Twenty-four fibre splices are to be held in one tray, and two trays stack in each splice box, 20,000 a year. The sleeves are 2.5 to 3 mm across and 40 or 60 mm long. Spare fibre coils in the tray, no tighter than 30 mm radius if possible, and the fibre tubes must be tied down where they enter. An M4 stud passes through the middle and a nut clamps the stack. Below are two pegs, 3 mm across and 0.7 mm high, 42 mm apart; a further tray or a lid with 3.6 mm holes at the same spacing goes on top. Fibre runs pass 53 mm either side of the centre line, and spools stand 82 mm from the middle at each end. The stud's length allows 11 mm of height a tray. Sleeves are pushed in by hand, indoors.

I lay the sleeves in two banks of six slots, two deep, which gives 24. The tray is 150 by 100 mm and 10 mm high, in ABS with 1.6 mm walls, and its end walls curve at 42 mm radius to guide the coil.

Ribs at 4.3 mm pitch leave 3.1 mm slots. To hold thin sleeves too, the ends of each rib are 13 mm leaves, free of the floor, that lean 0.8 mm and press the sleeve against the next rib. A 3 mm sleeve bends them about 0.7 mm, a strain of 3 × 1.2 × 0.7 / (2 × 13²) = 0.7%. The ribs are 36 mm long, so 40 mm sleeves reach both leaves.

Tubes enter by lanes at the corners and are tied to straps there. Six tabs keep the coil down. Every tab, strap and leaf has a window below it, so the mould opens without slides.

One shortfall remains: fibres from 60 mm sleeves in the two innermost slots bend at about 29 mm.

The part in CadQuery (millimetres):

```python
"""Splice tray."""

import math

import cadquery as cq

CORNER_R = 2
M4_CLEAR = 4.5
DRAFT, SKIN = 1, 1.6
TRAY_L = 150
TRAY_W = 100
TRAY_H = 10
TRAY_SIDE, TRAY_R, LANE = 116, 42, 10
TAB_W, TAB_L, TAB_X = 10, 11, 28
STRAP, STRAP_WINDOW, STRAP_AT = (8, 3), (4, 7), (52, 43.5)
RIB, RIB_H, RIB_PITCH, RIBS, BANK_PITCH = (10, 1.2), 7, 4.3, 7, 51
LEAF_L, LEAF_LEAN, LEAD_H, LEAD_ANGLE = 13, 0.8, 0.8, 20
BOSS_D = 8
PILLAR_D = 6.4
PEG_D = 3
PEG_PITCH = 42
PEG_PLAY = 0.6
SIDES = (-1, 1)
ON_BASE = (True, True, False)

PEGS = [(s * PEG_PITCH / 2, 0) for s in SIDES]
END_X = TRAY_L / 2 - TRAY_R  # centre of the curved ends


def tray_tabs(height, margin=0, taper=0):
    """The fibre-retaining tabs, or with a margin the windows under them."""
    w, r = TAB_W / 2 + margin, CORNER_R + margin
    inset = 0.75 * SKIN

    root, rim = TRAY_W / 2 - TAB_L - margin, TRAY_W / 2 - inset
    side = (
        cq.Workplane("XY")
        .moveTo(TAB_X - w, rim)
        .lineTo(TAB_X - w, root + r)
        .tangentArcPoint((TAB_X - w + r, root), relative=False)
        .lineTo(TAB_X + w - r, root)
        .tangentArcPoint((TAB_X + w, root + r), relative=False)
        .lineTo(TAB_X + w, rim)
        .close()
        .extrude(height, taper=taper)
    )

    root = TRAY_L / 2 - TAB_L - margin
    rim = END_X + math.sqrt((TRAY_R - inset) ** 2 - w**2)
    end = (
        cq.Workplane("XY")
        .moveTo(rim, w)
        .lineTo(root + r, w)
        .tangentArcPoint((root, w - r), relative=False)
        .lineTo(root, r - w)
        .tangentArcPoint((root + r, -w), relative=False)
        .lineTo(rim, -w)
        .threePointArc((TRAY_L / 2 - inset, 0), (rim, w))
        .close()
        .extrude(height, taper=taper)
    )
    return side.mirror("XZ", union=True).union(end).mirror("YZ", union=True)


def sleeve_rib():
    """Only its middle stands on the floor. Its ends are leaves that lean into one slot and press the sleeves
    against the next rib; the thickest sleeve just straightens them, so they never reach into the slot behind."""
    x, y = RIB[0] / 2, RIB[1] / 2
    line = [(-x - LEAF_L, LEAF_LEAN), (-x, 0), (x, 0), (x + LEAF_L, LEAF_LEAN)]
    rib = (
        cq.Workplane("XY")
        .polyline([(u, v - y) for u, v in line] + [(u, v + y) for u, v in line[::-1]])
        .close()
        .extrude(RIB_H - LEAD_H, taper=DRAFT / 2)
    )
    lead = cq.Solid.extrudeLinear(rib.faces(">Z").val(), cq.Vector(0, 0, LEAD_H), taper=LEAD_ANGLE)
    return rib.union(cq.Workplane(obj=lead))


tray = (
    cq.Workplane("XY")
    .box(TRAY_SIDE, TRAY_W, SKIN, centered=ON_BASE)
    .edges("|Z")
    .fillet(CORNER_R)
    .union(cq.Workplane("XY").slot2D(TRAY_L, 2 * TRAY_R).extrude(SKIN))
)

# Curved end walls and straight sides, with a tube lane at each corner; boss and pillars
on_floor = cq.Workplane("XY", origin=(0, 0, SKIN))
wall_h = TRAY_H - SKIN
wall_x = TRAY_SIDE / 2 - LANE
outer_y = math.sqrt(TRAY_R**2 - (wall_x - END_X) ** 2)
inner_y = math.sqrt((TRAY_R - SKIN) ** 2 - (wall_x - END_X) ** 2)
end_walls = (
    cq.Workplane("XY", origin=(0, 0, SKIN))
    .moveTo(wall_x, -outer_y)
    .threePointArc((TRAY_L / 2, 0), (wall_x, outer_y))
    .lineTo(wall_x, inner_y)
    .threePointArc((TRAY_L / 2 - SKIN, 0), (wall_x, -inner_y))
    .close()
    .extrude(wall_h, taper=DRAFT)
    .mirror("YZ", union=True)
)
side_walls = (
    cq.Workplane("XY", origin=(0, 0, SKIN))
    .pushPoints([(0, s * (TRAY_W - SKIN) / 2) for s in SIDES])
    .rect(TRAY_SIDE - 2 * CORNER_R, SKIN)
    .extrude(wall_h, taper=DRAFT)
)
boss = cq.Workplane("XY", origin=(0, 0, SKIN)).circle(BOSS_D / 2).extrude(wall_h, taper=DRAFT)
pillars = (
    cq.Workplane("XY", origin=(0, 0, SKIN))
    .pushPoints(PEGS)
    .circle(PILLAR_D / 2)
    .extrude(wall_h, taper=DRAFT)
)
pegs = cq.Workplane("XY", origin=(0, 0, TRAY_H)).pushPoints(PEGS).circle(PEG_D / 2).extrude(SKIN)
tray = tray.union(end_walls).union(side_walls).union(boss).union(pillars).union(pegs)

# Roots of the long walls, the boss and the pillars: the only long edges of the floor
tray = (
    tray.faces("|Z")
    .filter(lambda f: abs(f.Center().z - SKIN) < 0.01)
    .edges()
    .filter(lambda e: e.Length() > 3 * PILLAR_D)
    .fillet(SKIN / 4)
)

# Sleeve holders: twelve slots, two sleeves deep
rib = sleeve_rib().val()
ribs = on_floor.pushPoints(
    [(0, s * BANK_PITCH / 2 + (i - (RIBS - 1) / 2) * RIB_PITCH) for s in SIDES for i in range(RIBS)]
).eachpoint(lambda loc: rib.moved(loc))
tray = tray.union(ribs)

# Tabs and tie straps, each over its window
straps = (
    cq.Workplane("XY", origin=(0, 0, SKIN))
    .rarray(2 * STRAP_AT[0], 2 * STRAP_AT[1], 2, 2)
    .rect(*STRAP)
    .extrude(SKIN)
)
tray = tray.union(tray_tabs(SKIN).translate((0, 0, TRAY_H - SKIN))).union(straps)

# All that is open from below: windows under the tabs, tie straps and leaves, and the peg sockets
strap_windows = (
    cq.Workplane("XY")
    .rarray(2 * STRAP_AT[0], 2 * STRAP_AT[1], 2, 2)
    .rect(*STRAP_WINDOW)
    .extrude(SKIN)
)
leaf_windows = (
    cq.Workplane("XY")
    .rarray(RIB[0] + LEAF_L + 1, BANK_PITCH, 2, 2)
    .rect(LEAF_L + 1, RIBS * RIB_PITCH)
    .extrude(SKIN)
)
sockets = cq.Workplane("XY").pushPoints(PEGS).circle((PEG_D + PEG_PLAY) / 2).extrude(TRAY_H - SKIN)
screw_hole = cq.Workplane("XY").circle(M4_CLEAR / 2).extrude(TRAY_H)

result = (
    tray.cut(tray_tabs(TRAY_H - SKIN, margin=1, taper=DRAFT))
    .cut(strap_windows)
    .cut(leaf_windows)
    .cut(sockets)
    .cut(screw_hole)
)
```
